This column holds the left end of a small gantry's beam and hides the cables to the head. Datum, in mm: y from the machine's front, z from the bench; the column's inner face is the datum sideways.

- Base side, up to z 142: M8 threads at y 536/624, z 40/124; 5 mm dowels at y 536/624, z 82; cable opening 26 x 50 at (565, 82). The floor's top is z 21.5.
- Beam end, z 370 to 495: M6 threads at y 578/624, z 384.5/480.5; dowels at y 578, z 394.5/470.5. Cables enter it near (599, 475). A sensor lead and flag tip need room near (561, 440).
- A cover strip lies on the front face, y 525, with M4 screws at z 407/485, 10 outward.
- Base rear: y 635. An end plug 3 mm thick closes the top at z 495.

The beam pushes sideways with up to 340 N; it may move 0.05 mm. Eight lines up to 6 mm thick and the sensor lead pass inside. 300 a year.

Cables have to run the full height inside, and a milling cutter can't hollow out a bar 470 mm long. An extruded 6063 section can, so only holes, windows and ends are machined. Powder coat follows, with the dowel holes, the threads, the faces against base and beam and the seats of the screw heads masked: the coat is 0.06 mm thick or more, and the dowel holes are only 0.02 mm over size. Clamped coat would also creep and let the screws slacken.

The section is 110 x 30 mm with a 66 x 18 mm void. That leaves 22 mm of solid metal at each edge, where the M8 screws sit with their heads sunk 12 mm, and 6 mm walls between. Sideways, I = 215,000 mm⁴. Over the free 228 mm, held at both ends, 340 N moves it 340 L³ / (12 E I) = 0.02 mm.

Two of the beam screws fall in the void and two in solid metal. I sink all four until 6 mm remains, so one screw length serves.

At each joint one dowel hole is round and the other a slot, which forgives the pitch. The windows for the cables and the sensor open only the inner wall, so they don't show from outside.

The part in build123d (millimetres):

```python
"""Left column, drawn lying down: x runs up from its foot (the brief's z 22), y back from its middle (the brief's y 580), and z outward from its inner face."""

from build123d import *

PITCH = {3: 0.5, 4: 0.7, 5: 0.8, 6: 1, 8: 1.25}  # ISO metric coarse
TAP_DRILL = {3: 2.5, 4: 3.3, 5: 4.2, 6: 5, 8: 6.8}
CLEAR = {3: 3.4, 4: 4.5, 5: 5.5, 6: 6.6, 8: 9}  # ISO 273 medium
COUNTERBORE = {3: (6.5, 3.4), 4: (8, 4.4), 5: (10, 5.4), 6: (11, 6.4), 8: (15, 8.6)}  # for ISO 4762 heads
LEAD_IN = 0.5
SLIP = 0.02
SLOT_PLAY, SLOT_DEPTH = 2, 7  # the second dowel of a pair slips into a slot so much longer than wide, which forgives their pitch
SHEET = 1.5
BASE_D = 635
FOOT_H = 20
DECK_Z = 144
FLOOR_Z = FOOT_H + SHEET
FRAME_H = DECK_Z - SHEET - FLOOR_Z
FRAME_X = 250
FRAME_MID = FLOOR_Z + FRAME_H / 2
FRAME_SCREW_Z = 42  # above and below the frame's middle
LOOM_Y, LOOM_WINDOW = 565, (26, 50)  # way from the columns into the base
COLUMN_T, COLUMN_D, BEAM_TOP, CAP_T = 30, 110, 495, 3
COLUMN_Y = BASE_D - COLUMN_D / 2
COLUMN_Z = FLOOR_Z + 0.5  # the floor pan runs on under the columns
COLUMN_L = BEAM_TOP - CAP_T - COLUMN_Z
COLUMN_VOID, COLUMN_SCREW_Y, COLUMN_SINK = (66, 18), 44, 12
COLUMN_WALL = (COLUMN_T - COLUMN_VOID[1]) / 2
BED_W = 125
BED_SCREWS, BED_DOWELS = [(y, z) for y in (-48, 48) for z in (11, 57)], [(-38, 57), (38, 57)]
MOTOR_WINDOW = (66, 3, 84)  # width, from z, to z
SWITCH_LEAD = 14
X_BED_Z = BEAM_TOP - BED_W / 2
LID_AT = X_BED_Z - 15
LID_SCREWS = [(-COLUMN_SCREW_Y, 43), (-COLUMN_SCREW_Y, -45), (COLUMN_SCREW_Y, -45)]
X_COVER, X_COVER_SCREWS = (534, 98, 3), (520, 78)
ARM_SCREW_Z = (178, 214)
P_CLIP_Z = 300
P_CLIP_SCREW = 13
UP = (0, 0, 1)
DOWN = (0, 0, -1)
RIGHT = (1, 0, 0)
BACK = (0, 1, 0)
UNDER = (Align.CENTER, Align.CENTER, Align.MAX)
CUT = Mode.SUBTRACT


def grid(dx, dy, x=0, y=0):
    return [(x + i * dx / 2, y + j * dy / 2) for i in (-1, 1) for j in (-1, 1)]


def on(out, level, spots):
    """Seats on the face that looks along out and lies at that level; spots give the other two coordinates, in the order x, y, z."""
    k = [abs(c) for c in out].index(1)
    return [Plane(origin=(*p[:k], level, *p[k:]), z_dir=out).location for p in spots]


def frame(origin, x, z):
    return Plane(origin=origin, x_dir=x, z_dir=z).location


def drilled(seats, d, depth):
    with Locations(*seats):
        Cylinder(d / 2, depth, align=UNDER, mode=CUT)


def bored(seats, d, depth):
    """A reamed or bored seat with its lead-in."""
    drilled(seats, d, depth)
    with Locations(*seats):
        Cone(d / 2 - LEAD_IN, d / 2 + LEAD_IN, 2 * LEAD_IN, align=UNDER, mode=CUT)


def dowelled(seats, d, depth):
    """A blind reamed hole, with the drill's room under it."""
    bored(seats, d, depth)
    drilled(seats, round(d - 0.2, 1), depth + 1)


def slotted(seats, d, depth=SLOT_DEPTH):
    """The seat of a second dowel, which leaves it free along the seat's x."""
    with BuildSketch(*[Plane(seat) for seat in seats]) as slot:
        SlotOverall(d + SLOT_PLAY, d)
    extrude(slot.sketch, amount=-depth, mode=CUT)


def tapped(seats, m, depth):
    """A blind thread, drilled three pitches deeper."""
    drilled(seats, m, depth)
    drilled(seats, TAP_DRILL[m], depth + 3 * PITCH[m])


def counterbored(seats, m, depth, sink=None):
    drilled(seats, CLEAR[m], depth)
    drilled(seats, COUNTERBORE[m][0], sink or COUNTERBORE[m][1])


def window(seats, width, height, radius, depth):
    with BuildSketch(*[Plane(seat) for seat in seats]) as opening:
        RectangleRounded(width, height, radius) if radius else Rectangle(width, height)
    extrude(opening.sketch, amount=-depth, mode=CUT)


def shifted(spots, at):
    return [(x + at[0], y + at[1]) for x, y in spots]


P_CLIP_SCREWS = [(COLUMN_Y + COLUMN_SCREW_Y, P_CLIP_Z - P_CLIP_SCREW)]
COLUMN_SCREWS = grid(2 * COLUMN_SCREW_Y, 2 * FRAME_SCREW_Z, COLUMN_Y, FRAME_MID)
COLUMN_DOWELS = [(COLUMN_Y + side * COLUMN_SCREW_Y, FRAME_MID) for side in (-1, 1)]
ARM_SCREWS = [(COLUMN_Y + side * COLUMN_SCREW_Y, z) for side in (-1, 1) for z in ARM_SCREW_Z]


def column_section():
    """Hollow extrusion; the loom is laid in it from above, before its cap goes on."""
    with BuildSketch() as section:
        RectangleRounded(COLUMN_D, COLUMN_T, 1)
        RectangleRounded(*COLUMN_VOID, 3, mode=CUT)
    return section.sketch


side = -1

def local(spots):
    return [(z - COLUMN_Z, side * (COLUMN_Y - y)) for y, z in spots]

def at_bed(spots):
    return local([(BASE_D - z, X_BED_Z + y) for y, z in spots])

width, z0, z1 = MOTOR_WINDOW
with BuildPart() as post:
    with BuildSketch(Plane.YZ):
        with Locations((0, COLUMN_T / 2)):
            add(column_section())
    extrude(amount=COLUMN_L)
    counterbored(on(UP, COLUMN_T, local(COLUMN_SCREWS)), 8, COLUMN_T, COLUMN_SINK)
    counterbored(on(UP, COLUMN_T, at_bed(BED_SCREWS)), 6, COLUMN_T, COLUMN_T - COLUMN_WALL)
    dowelled(on(DOWN, 0, local(COLUMN_DOWELS[:1])), 5 + SLIP, 8)
    slotted([frame((*p, 0), BACK, DOWN) for p in local(COLUMN_DOWELS[1:])], 5 + SLIP)
    window([Pos(*p, COLUMN_WALL) for p in local([(LOOM_Y, FRAME_MID)])], *LOOM_WINDOW[::-1], 6, COLUMN_WALL)
    if side > 0:  # for the right column only, so it is skipped here
        window([Pos(*p, COLUMN_T) for p in at_bed([(0, (z0 + z1) / 2)])], width, z1 - z0, 7, COLUMN_T)
        tapped(on(UP, COLUMN_T, local(shifted(LID_SCREWS, (COLUMN_Y, LID_AT)))), 4, 9)
        tapped(on(UP, COLUMN_T, local(P_CLIP_SCREWS)), 5, 10)
        tapped(on(UP, COLUMN_T, local(ARM_SCREWS)), 6, 16)
        slotted([frame((*p, 0), BACK, DOWN) for p in at_bed(BED_DOWELS[:1])], 5 + SLIP)  # one dowel sets the bed's height; the left column locates it
    else:  # ways for the head's loom, and for the X flag's tip and its switch's lead
        window([Pos(*p, COLUMN_WALL + 3) for p in at_bed([(40, 36)])], 34, 26, 4, COLUMN_WALL + 3)
        window([Pos(*p, COLUMN_WALL + 3) for p in at_bed([(SWITCH_LEAD / 2, 74)])], 28, 20, 4, COLUMN_WALL + 3)
        bored(on(DOWN, 0, at_bed(BED_DOWELS[:1])), 5 + SLIP, COLUMN_WALL)
        slotted([frame((*p, 0), RIGHT, DOWN) for p in at_bed(BED_DOWELS[1:])], 5 + SLIP)
    cover = [(BEAM_TOP - X_COVER[1] / 2 + k * X_COVER_SCREWS[1] / 2 - COLUMN_Z, X_COVER_SCREWS[0] / 2 - FRAME_X) for k in (-1, 1)]
    tapped(on((0, side, 0), side * COLUMN_D / 2, cover), 4, 9)

result = post.part
```
